Four a year, for a ducted thruster under water. The piece centres the duct round the propeller and carries it from the motor's end flange.

The flange's face is the datum. It is 68 mm in diameter and takes four M4 screws on a 29.5 mm radius, at 45° to the vertical. A hub of 42 mm diameter turns on the axis, starting 2 mm off the face. The propeller's boss, 48 mm across, starts 13 mm off the face, and its blades 20 mm off. The duct's bore is 136 mm. Its four M4 screws come in radially, 5 mm off the face and in line with the flange's screws, and reach in to a radius of 54 mm.

A knock on the duct may put 100 N on one side, in any direction. Water must pass with as little hindrance as possible. The vehicle works in fresh, silty reservoirs.

Only 13 mm lies between flange and propeller, so the piece is a flat plate, 10 mm thick, which leaves 3 mm free. A flat outline can be laser-cut from 6061-T6; the screw holes are then drilled and the arm ends tapped in a jig. Anodising protects it.

Four arms run out from a 70 mm ring, each in line with a flange screw. They are 8 mm wide, just enough to leave 2 mm beside an M4 thread, and cover 4 × 8 × 33 mm, a tenth of the open ring. They are weakest sideways: if one arm takes the whole 100 N at its end, its root sees 100 × 33 / (10 × 8² / 6) = 31 MPa.

The ring's 46 mm bore clears the turning hub by 2 mm all round. The arms end 0.3 mm short of the duct, so it slides on. Their threads are 16 mm deep, and the duct's screws engage by about 13 mm.

The model, in CadQuery:

```python
"""Surge spider."""

import cadquery as cq

SURGE_BORE = 136
FLANGE_D = 68
FLANGE_BOLT_R = 29.5
HUB_D = 42
SPIDER_T, SPIDER_ARM, SPIDER_PLAY = 10, 8, 0.3
PITCH = {3: 0.5, 4: 0.7, 5: 0.8, 6: 1, 8: 1.25, 10: 1.5, 12: 1.75, 20: 2.5}
CLEARANCE = {3: 3.4, 4: 4.5, 5: 5.5, 6: 6.6, 8: 9, 12: 13}


def spaced(count, start=0):
    return [start + 360 / count * k for k in range(count)]


def tap(d, depth, radius, z):
    """A blind thread, with its core hole three pitches deeper."""
    pitch = PITCH[d]
    core = depth + 3 * pitch
    seat = cq.Workplane("YZ", origin=(radius + 2, 0, z))
    thread = seat.circle(d / 2).extrude(-(depth + 2))
    return thread.union(seat.circle((d - pitch) / 2).extrude(-(core + 2)))


SPIDER_ANGLES = spaced(4, 45)


def spider(bore):
    """Four arms, clamped on the motor's end flange, that carry a duct of that bore."""
    radius = bore / 2 - SPIDER_PLAY
    arm = cq.Workplane("XY").rect(bore, SPIDER_ARM).extrude(SPIDER_T)
    first, second = [arm.rotate((0, 0, 0), (0, 0, 1), angle) for angle in SPIDER_ANGLES[:2]]
    part = (
        first.union(second)
        .intersect(cq.Workplane("XY").circle(radius).extrude(SPIDER_T))
        .union(cq.Workplane("XY").circle(FLANGE_D / 2 + 1).extrude(SPIDER_T))
        .cut(cq.Workplane("XY").circle(HUB_D / 2 + 2).extrude(SPIDER_T))
        .faces(">Z")
        .workplane(origin=(0, 0, SPIDER_T))
        .polarArray(FLANGE_BOLT_R, 45, 360, 4)
        .hole(CLEARANCE[4])
    )
    thread = tap(4, 16, radius, SPIDER_T / 2)
    for angle in SPIDER_ANGLES:
        part = part.cut(thread.rotate((0, 0, 0), (0, 0, 1), angle))
    return part


result = spider(SURGE_BORE)
```
